A 46 mm impeller turning at 33,000 rpm blows a drone's powder duct with about 900 Pa, and needs a casing that joins it to the duct. From the inlet face, the impeller's hub lies at 4.5 to 17.5 mm. A guard that carries the motor bolts to that face with four M2.5 screws on a 63 mm circle. Downstream, a plastic throat, 34 mm in bore at its inlet, has a flange 39.8 mm across at 62 to 64 mm, backed by the end of the 40 mm duct tube at 64 mm. An M3 set screw at 68 mm enters a hole in the tube's underside. The casing must come off for cleaning, in dust and damp; 240 a year.

Blade tips lose pressure through their gap, so the bore has to be round and true to the guard's four tapped holes, which place the motor and its impeller: 47 mm, which leaves 0.5 mm all round. Turning makes it round, the holes are then drilled from the bore's own centre, and 6061 keeps the casing light and free of rust.

The straight bore runs 44 mm, well past the impeller. A cone then narrows it to 34 mm, the throat's own bore, so the air meets no step. Behind a shoulder at 62 mm, a socket of 40.1 mm takes the throat's flange and 14 mm of the tube. The shoulder traps the flange, and the one set screw frees everything for cleaning.

Outside, the casing is 50 mm, a 1.5 mm wall round the impeller, and tapers to 43 mm at the end. At the set screw the wall is still about 3.4 mm, nearly seven turns of M3 thread. Four lugs, 8 mm wide and 4 mm thick, are milled at the inlet and tapped for the guard.

The part in CadQuery (millimetres):

```python
"""Fan housing. z = 0 is the inlet; the nose slips over the mixing tube, and the lock screw lies toward -Y."""

import math
import cadquery as cq

LEAD_IN = 0.5
MIXER_D = 40
MIXER_FROM = 92
SPIGOT_PLAY = 0.1
FAN_D, FAN_FROM, FAN_TAPER, FAN_TO, FAN_NOSE_D = 50, 28, 88, 106, 43
FAN_BORE = 47
FAN_CONE = 72
FAN_EXIT_D = 34
FAN_LOCK_X = 96
FAN_LUG_R = 31.5
FAN_LUG_W = 8
FAN_LUG_T = 4
FAN_LUG_M = 2.5
THROAT_FLANGE = 2


def fan_lugs(inner):
    lugs = (
        cq.Workplane("XY")
        .circle(FAN_D / 2)
        .extrude(FAN_LUG_T)
        .union(cq.Workplane("XY").slot2D(2 * FAN_LUG_R + FAN_LUG_W, FAN_LUG_W, 0).extrude(FAN_LUG_T))
        .union(cq.Workplane("XY").slot2D(2 * FAN_LUG_R + FAN_LUG_W, FAN_LUG_W, 90).extrude(FAN_LUG_T))
    )
    return (
        lugs.edges("|Z")
        .filter(lambda e: abs(math.hypot(e.Center().x, e.Center().y) - FAN_D / 2) < 0.01)
        .fillet(3)
        .faces(">Z")
        .workplane(origin=(0, 0, FAN_LUG_T))
        .hole(inner)
        .polarArray(FAN_LUG_R, 0, 360, 4)
        .hole(FAN_LUG_M)
    )


FAN_L, FAN_SOCKET = FAN_TO - FAN_FROM, MIXER_FROM - THROAT_FLANGE - FAN_FROM
FAN_SOCKET_R = (MIXER_D + SPIGOT_PLAY) / 2

housing = (
    cq.Workplane("XZ")
    .polyline([
        (FAN_BORE / 2, 0),
        (FAN_D / 2, 0),
        (FAN_D / 2, FAN_TAPER - FAN_FROM),
        (FAN_NOSE_D / 2, FAN_L),
        (FAN_SOCKET_R + LEAD_IN, FAN_L),
        (FAN_SOCKET_R, FAN_L - LEAD_IN),
        (FAN_SOCKET_R, FAN_SOCKET),
        (FAN_EXIT_D / 2, FAN_SOCKET),
        (FAN_EXIT_D / 2, FAN_SOCKET - 2),
        (FAN_BORE / 2, FAN_CONE - FAN_FROM),
    ])
    .close()
    .revolve(360, (0, 0, 0), (0, 1, 0))
    .union(fan_lugs(FAN_BORE))
)

lock_hole = cq.Workplane("XZ", origin=(0, 0, FAN_LOCK_X - FAN_FROM)).circle(3 / 2).extrude(FAN_D)

result = housing.cut(lock_hole)
```
